- Locks the sliding oil font of a bicycle lamp, and lets go when a finger pulls it outward.
- Datum: the middle of its two rivets, on the left wall's outer face.
- Rivets: 1.5 mm, one above the other, 4.5 mm apart. Another clip's foot lies over this one on the same rivets and reaches 4.5 mm below the datum.
- The font's hook is 0.8 mm thick. Near 18 mm below the datum it lies 1.3 to 2.1 mm inside the wall's outer face. Locked, its front face is 2.5 mm behind the datum.
- The body's front wall is 2.5 mm ahead of the datum. The side wall is notched away between the two, from 12 mm below the datum.
- The font rises from below with the hook in this 5 mm space, then slides back. The catch must give way and drop in by itself.
- Finger pull 3 N at most; wet and oily; 50,000 a year.

The lock must yield to a finger but not to the font, so the two forces act in different directions. A strip of hardened spring steel, 0.25 mm thick, bends easily away from the wall. A font that pushes forward meets its edge and presses it against the front wall.

The strip is 4.2 mm wide in the 5 mm space, so it still drops in when riveted a little askew.

From the foot it runs down the wall and slopes inward to a nose 2.7 mm inside the wall's outer face, past the hook's full thickness. Below the nose a 45 degree lead lets the rising hook push it out.

The end turns out into a finger tab with a curled tip. About 16 mm of strip is free below the upper clip, which gives 0.8 N/mm, so the 2 mm at the tab that frees the hook takes 1.6 N. It is bent on a multi-slide, phosphated and japanned.

The model, in OpenSCAD:

```openscad
/*
Font catch. The rising hook lifts its nose, which then drops square in front of that hook until a finger pulls the tab.

The origin is the datum; +Y points up, +Z out of the wall and +X to the lamp's rear.
*/

$fn = 96;

PLAY = 0.1;
GAP = 0.4;
SMALL_RIVET_D = 1.5;
SMALL_RIVET_PITCH = 4.5;
CLIP_T = 0.25;
CLIP_R = 1.15;
CLIP_END = 2;
SLIDE_TRAVEL = 5;
FONT_CATCH_W = SLIDE_TRAVEL - 2 * GAP;
FONT_CATCH_ARM = 12.5;
FONT_CATCH_FLANKS = [4.8, 2.6];
FONT_CATCH_TAB = [4.5, 1.5];
eps = 0.01;

function polar(length, angle) = length * [cos(angle), sin(angle)];

// A line of straights (a length) and bends (degrees to the left, radius),
// as a list of stations: [point, heading].
function route(at, heading, moves, i = 0) =
    i == len(moves) ? [[at, heading]]
    : is_list(moves[i]) ?
        let (
            turn = moves[i][0],
            radius = moves[i][1],
            side = 90 * sign(turn),
            centre = at + polar(radius, heading + side),
            steps = ceil(abs(turn) * $fn / 360)
        )
        concat(
            [for (k = [0 : steps - 1])
                let (h = heading + turn * k / steps)
                [centre + polar(radius, h - side), h]],
            route(centre + polar(radius, heading + turn - side), heading + turn, moves, i + 1)
        )
    : concat(
        [[at, heading]],
        route(at + polar(moves[i], heading), heading, moves, i + 1)
    );

function beside(station, distance) = station[0] + polar(distance, station[1] + 90);

// Sheet bent along a line in the YZ plane, half its width to each side of the plane.
module strip(width, thickness, line) {
    half = thickness / 2;
    rotate([90, 0, 90])
        linear_extrude(width, center = true)
            polygon(concat(
                [for (station = line) beside(station, half)],
                [for (i = [len(line) - 1 : -1 : 0]) beside(line[i], -half)]
            ));
}

module rivet_holes() {
    for (y = [-1, 1] * SMALL_RIVET_PITCH / 2)
        translate([0, y, -eps])
            cylinder(d = SMALL_RIVET_D + PLAY, h = CLIP_T + 2 * eps);
}

module catch() {
    flank = FONT_CATCH_FLANKS[0];
    lead = FONT_CATCH_FLANKS[1];
    reach = FONT_CATCH_TAB[0];
    tip = FONT_CATCH_TAB[1];
    end = SMALL_RIVET_PITCH / 2 + CLIP_END;
    line = route([end, CLIP_T / 2], 180, [
        end + FONT_CATCH_ARM,
        [30, CLIP_R], flank,
        [-75, CLIP_R], lead,
        [-45, CLIP_R], reach,
        [-90, CLIP_R], tip,
        [135, CLIP_R], 2 * CLIP_T
    ]);
    difference() {
        strip(FONT_CATCH_W, CLIP_T, line);
        rivet_holes();
    }
}

catch();
```
